This part passes a small gearmotor's torque to a floating coupling disc that drives a rover's wheel.

- Gearhead shaft: 3 mm, flat 1 mm from the axis, ending 9.5 mm from the gearhead's face (the datum).
- Two screw heads beside the shaft stand up to 4.5 mm from that face.
- Disc: 12 mm across, 2 mm thick, from 9.8 to 11.8 mm, free to float 0.3 mm each way. It has open notches 2.58 mm wide, from 3.3 mm radius to its rim, and must slide along one pair.
- Beyond the disc, the driven shaft's face is at 12.1 mm.
- All this lies in a 14.2 mm bore. The only access from the side is an M5 tapped hole centred at 7.25 mm.
- Torque: 0.2 N m rated, 0.5 N m peak, both ways. Greased, behind seals.
- 20 a year.

With one small side hole for access, a single radial set screw has to hold the hub. I turn it from 303 stainless, which cuts cleanly at this size, and mill the dogs.

The body is 12 mm across, like the disc, and 4.5 mm long. Flush with the shaft's end, it clears the screw heads by 0.5 mm. The M3 hole sits at mid-length, which brings it under the access hole. Tightened to 0.7 N m, the screw presses with about 1,170 N. Its flat point reaches 1.0 mm to each side of centre, so it resists about 1.2 N m, against the 0.5 N m peak.

Two dogs, 2.5 mm wide and 2.1 mm high, slide in the disc's notches with 0.08 mm of play. They start at 3.75 mm radius, so their mean lever is 4.9 mm and each carries 51 N at peak. They stop 0.5 mm short of the driven shaft. A 0.3 mm chamfer helps them find the notches.

CAD program (FreeCAD, mm):

```python
"""Coupling hub. A set screw clamps it on the gearhead's shaft, in a bore of 3 H7.

z = 0 is the hub's end toward the gearhead, 5 mm from the gearhead's face; z runs toward the disc.
MOTOR_X, COUPLING_X and SET_SCREW_X are measured along the axle from the middle of the rover."""

import FreeCAD as App
import Part
from FreeCAD import Vector

LEAD_IN = 0.3
MOTOR_X = 55  # the gearhead's face
MOTOR_SHAFT_D = 3
MOTOR_SHAFT_L = 9.5
COUPLING_D = 12
COUPLING_HUB_L = 4.5
DOG_W, DOG_H, DOG_BORE = 2.5, 2.1, 7.5  # two dogs on the coupling's hub and two, across them, on the wheel shaft
COUPLING_X = MOTOR_X + MOTOR_SHAFT_L - COUPLING_HUB_L  # the hub is flush with the end of the gearhead's shaft
SET_SCREW_X = COUPLING_X + COUPLING_HUB_L / 2


def coupling_dogs():
    """Two dogs on z = 0, in line along x, with a lead-in on each flank.

    Their outer ends are left long, to be trimmed to the coupling's diameter."""
    x, y = -COUPLING_D, DOG_W / 2
    profile = Part.makePolygon([
        Vector(x, -y, 0),
        Vector(x, y, 0),
        Vector(x, y, DOG_H - LEAD_IN),
        Vector(x, y - LEAD_IN, DOG_H),
        Vector(x, -y + LEAD_IN, DOG_H),
        Vector(x, -y, DOG_H - LEAD_IN),
        Vector(x, -y, 0),
    ])
    dogs = Part.Face(profile).extrude(Vector(2 * COUPLING_D, 0, 0))
    return dogs.cut(Part.makeCylinder(DOG_BORE / 2, DOG_H))


# The hub and its dogs are trimmed together to the coupling's diameter
hub = Part.makeBox(2 * COUPLING_D, 2 * COUPLING_D, COUPLING_HUB_L, Vector(-COUPLING_D, -COUPLING_D, 0))
hub = hub.fuse(coupling_dogs().translated(Vector(0, 0, COUPLING_HUB_L)))
hub = hub.common(Part.makeCylinder(COUPLING_D / 2, COUPLING_HUB_L + DOG_H))

# Bore for the gearhead's shaft, with a lead-in
hub = hub.cut(Part.makeCylinder(MOTOR_SHAFT_D / 2, COUPLING_HUB_L))
hub = hub.cut(Part.makeCone(MOTOR_SHAFT_D / 2 + LEAD_IN, MOTOR_SHAFT_D / 2, LEAD_IN))

set_screw_hole = Part.makeCylinder(
    1.5, COUPLING_D / 2 - 0.5, Vector(COUPLING_D / 2, 0, SET_SCREW_X - COUPLING_X), Vector(-1, 0, 0)
)  # M3
hub = hub.cut(set_screw_hole)

result = hub
Part.show(result)
```
